The knob for fine height on the mask aligner is open at its outer end, and I want that closed with a neat end piece.

The knob is black aluminium, 28 mm in diameter. Its end face is the datum: from there a 16 mm bore goes 7 mm deep. The space in front is free.

Your part turns with the knob and is touched by fingers all day, so it must have no sharp edges and must not work loose. It carries no other load. It sits in a clean room under a flow hood, where an open hole would gather dust. Thirty a year, and nobody needs to take it off again.

A plug with a head closes the bore, and both are round, so the cap is turned in one piece from 6061 bar.

The plug is 16.04 mm in diameter, 0.04 mm over the bore. It is pressed in and stays put without a screw, which is all that finger loads ask for. It is 6 mm long in a bore 7 mm deep, so the head seats on the knob's face before the plug reaches the bottom.

The head is 26 mm in diameter, 1 mm inside the knob's rim all round, so it can't stand out past the knob if the two are slightly off centre. It is 8 mm thick. A 0.8 mm chamfer at the plug's tip leads it into the bore, and one on the head's outer edge keeps it smooth to the finger. Clear anodising gives a hard surface that wipes clean.

The part in build123d (millimetres):

```python
"""Height cap. The knob's end face lies at z = 85, and z points out of the knob."""

from build123d import *

PRESS = 0.04
Z = Vector(0, 0, 1)
ADD = Mode.ADD
HERE = Location()


def point(place, *xyz):
    return (place * Pos(*xyz)).position


def heading(place, way):
    return point(place, way) - place.position


def revolved(outline, mode=ADD, at=HERE):
    """A half section of corners (r, z), turned about z."""
    corners = [c for c, before in zip(outline, [outline[-1], *outline]) if c != before]
    with BuildSketch(mode=Mode.PRIVATE) as profile:
        with BuildLine():
            Polyline(*corners, close=True)
        make_face()
    revolve(at * (Plane.XZ * profile.sketch), Axis(at.position, heading(at, Z)), mode=mode)


def turned(start, *steps, edge=0.3, mode=ADD, at=HERE):
    """A stepped round along z: from start, each step (diameter, to). The ends are chamfered by edge, or by a pair of sizes."""
    outline, z = [], start
    for d, to in steps:
        outline += [(d / 2, z), (d / 2, to)]
        z = to
    (first, _), (last, _) = outline[0], outline[-1]
    low, high = edge if isinstance(edge, tuple) else (edge, edge)
    revolved([(0, start), (first - low, start), (first, start + low), *outline[1:-1], (last, z - high), (last - high, z), (0, z)], mode, at)


with BuildPart() as part:
    turned(79, (16 + PRESS, 85), (26, 93), edge=0.8)

result = part.part
```
